- Locks a press's stroke selector in one of its two positions.
- Datum: inner face of the steel side plate, 10 mm thick, with a reamed Ø8 hole through it.
- Selector arm: 12.5 mm thick, lies against that face under a spring. Its Ø10 hole must drop over the pin and hold without rattle.
- To change stroke, the arm is pushed 3.5 mm off the plate, turned, and let go. It must then clear the pin.
- Load: up to 1.5 kN across the pin, close to the plate, if the arm's own end stop takes none.
- Needed: 600 a year. The plate's outside must stay flush.

The arm lifts only 3.5 mm, so the head is 3 mm high and clears by 0.5 mm. At 9.8 mm in diameter it has 0.1 mm of play all round in the arm's hole. A chamfer of 0.8 mm lets the arm find it as the spring pushes it home.

The shank is 10 mm long, as thick as the plate, and ends flush. It is ground to 8.03 mm for a press fit. The head's shoulder stops it against the plate, so the fitter needs no depth gauge. A small undercut lets the grinding wheel reach that shoulder.

At the undercut, 1.5 kN on 46 mm² gives 33 N/mm² in shear. C45 carries that without hardening. The pin is turned from bar and zinc plated, with the shank masked to keep its fit.

CAD program (FreeCAD, mm):

```python
"""Index pin. Pressed into the side plate, whose inner face is z = 0; the selector arm drops over its head, which points to -z."""

import FreeCAD as App
import Part
from FreeCAD import Vector

PRESS = 0.03
END_PLAY = 0.2
PIN_LEAD = 0.8
PLATE_T = 10
UNDERCUT_W, UNDERCUT_DEPTH = 1, 0.2  # where the wheel runs out at a ground shoulder
INDEX_D = 8
INDEX_HEAD_D, INDEX_HEAD_H = 10, 3


def turned(profile):
    """Revolves (r, z) about z."""
    points = [Vector(r, 0, z) for r, z in profile]
    face = Part.Face(Part.makePolygon(points + points[:1]))
    return face.revolve(Vector(0, 0, 0), Vector(0, 0, 1), 360)


r, head = (INDEX_D + PRESS) / 2, (INDEX_HEAD_D - END_PLAY) / 2
index = turned([
    (0, -INDEX_HEAD_H),
    (head - PIN_LEAD, -INDEX_HEAD_H),
    (head, PIN_LEAD - INDEX_HEAD_H),
    (head, 0),
    (r - UNDERCUT_DEPTH, 0),
    (r - UNDERCUT_DEPTH, UNDERCUT_W),
    (r, UNDERCUT_W),
    (r, PLATE_T - 1),
    (r - 0.4, PLATE_T),
    (0, PLATE_T),
])

result = index
Part.show(result)
```
